- Keeps dust out of the joint between a robot's electrical connection box and the machined iron face behind it.
- Datum: middle of the box's open side.
- The box is folded from 2 mm sheet, 196 mm wide and 156 mm high outside. Left and right it has tabs turned out to ±116 mm; top and bottom it meets the gasket with bare sheet edges, which end 0.4 mm short of the tabs' face.
- Six M5 screws hold it, at ±108 mm across and at 0 and ±60 mm in height.
- Tightened, the tabs stand 1.8 mm off the iron.
- Inside the box, a cable plate of 188 × 122 mm lies centred on the same face, and a 10 mm earth terminal is centred 68 mm below the middle. Both need bare metal.
- Indoor dust, no water jets. 200 a year.

A soft closed-cell foam suits this joint: it follows bare sheet edges and thin tabs without high screw force. At 200 a year it is laser-cut from sheet, which saves a cutting die.

The sheet is 3 mm thick. Squeezed to 1.8 mm under the tabs, it gives up 40% of its thickness. The top and bottom edges stand 0.4 mm farther off, at 2.2 mm, and squeeze it by 0.8 mm, or 27%. Both are enough to take up unevenness in the folded rim and keep dust out.

The outline is 232 × 160 mm, so it covers the tabs to their ends and reaches 2 mm past the top and bottom walls. The opening is 190 × 148 mm. That clears the cable plate by 1 mm on each side and the earth terminal by 1 mm, and still leaves a 6 mm band under the 2 mm edges. The side bands are 21 mm wide and take six 5.5 mm screw holes.

The model, in build123d:

```python
"""Box gasket."""

from build123d import *

CLEAR = {3: 3.4, 4: 4.5, 5: 5.5, 6: 6.6, 8: 9, 10: 11, 12: 13.5, 16: 17.5, 20: 22}
BOX_W = 196
BOX_H = 156
SHEET, TAB = 2, 18
BOX_HOLES = [(s * (BOX_W / 2 + TAB / 2 + 1), z) for s in (-1, 1) for z in (-60, 0, 60)]
GASKET_T = 3


def gasket_outline(w, h, holes, m):
    """A frame under the walls and tabs of a box."""
    with BuildSketch() as outline:
        RectangleRounded(w + 2 * TAB, h + 2 * SHEET, 2)
        RectangleRounded(w - 3 * SHEET, h - 4 * SHEET, 2, mode=Mode.SUBTRACT)
        with Locations(*holes):
            Circle(CLEAR[m] / 2, mode=Mode.SUBTRACT)
    return outline.sketch


BOX_GASKET = (BOX_W, BOX_H, BOX_HOLES, 5)

with BuildPart() as gasket:
    extrude(gasket_outline(*BOX_GASKET), GASKET_T)

result = gasket.part
```
